The motor end of a floor-standing pump needs a leg down to a rubber foot. Datum is the shaft axis on the pump-side face of the motor flange; x towards the tank, y up, z towards the motor.

The flange offers two M8 threads at x ±22, y −66. The motor's own screws, with 15 mm washers, sit on this face at x ±46, y −46, and must come out while the leg stays on. The rubber foot has an M8 stud pointing up, at x −46, z 25, and its top is at y −105. The motor's body, 200 mm in diameter, begins at z 42. An M6 stay for the hood is bolted on at x −58, y −73. On an uneven floor the foot pushes up with 500 N. We make 400 a year.

Flange and foot lie in planes at right angles, so one bend is enough. I cut the leg from 5 mm S235 by laser and fold a 50 mm wide sole towards the motor, with a 5 mm inside radius.

The sole's hole stands 27.5 mm from the middle of the upright. The foot's 500 N bends that with 13.8 N m, and a section of 50 x 5 mm takes it at 66 MPa.

The upright spreads sideways to reach both flange threads and the stay. Its top edge stops at y −55, 1.5 mm below the washers of the motor's screws, so the motor comes off while the leg carries the pump. All four holes are 9 mm, which gives the stay's M6 bolt room to settle. Tumbling and powder coat finish it.

The model, in CadQuery:

```python
"""Motor leg. Screwed to the bracket, clear of the motor's screws; its back lies on z = 0."""

import cadquery as cq

AXIS_Z = 135
FOOT_H = 30
CLEAR = {5: 5.5, 6: 6.6, 8: 9}  # holes for screws
FOOT_Y = -46
LEG_T, LEG_W, LEG_KNEE, LEG_TOE, LEG_HOLE, LEG_AT = 5, 50, -87, 45, 25, [(-22, -66), (22, -66)]
STAY_AT = (-58, -73)

web = (
    cq.Workplane("XY")
    .polyline([
        (FOOT_Y - LEG_W / 2, LEG_KNEE),
        (FOOT_Y + LEG_W / 2, LEG_KNEE),
        (-12, -78),
        (34, -78),
        (34, -55),
        (FOOT_Y - LEG_W / 2, -55),
    ])
    .close()
    .extrude(-LEG_T)
    .edges("|Z")
    .edges("not <Y")
    .fillet(6)
    .faces(">Z")
    .workplane(origin=(0, 0, 0))
    .pushPoints([*LEG_AT, STAY_AT])
    .hole(CLEAR[8])
)

# Bent sheet, LEG_T inside radius
sole = FOOT_H - AXIS_Z
foot = (
    cq.Workplane("YZ", origin=(FOOT_Y, 0, 0))
    .moveTo(LEG_KNEE, -LEG_T)
    .lineTo(sole + 2 * LEG_T, -LEG_T)
    .tangentArcPoint((-2 * LEG_T, 2 * LEG_T))
    .lineTo(sole, LEG_TOE)
    .lineTo(sole + LEG_T, LEG_TOE)
    .lineTo(sole + LEG_T, LEG_T)
    .tangentArcPoint((LEG_T, -LEG_T))
    .lineTo(LEG_KNEE, 0)
    .close()
    .extrude(LEG_W / 2, both=True)
    .faces("<Y")
    .workplane(origin=(FOOT_Y, sole, LEG_HOLE))
    .hole(CLEAR[8], LEG_T)
)

result = web.union(foot)
```
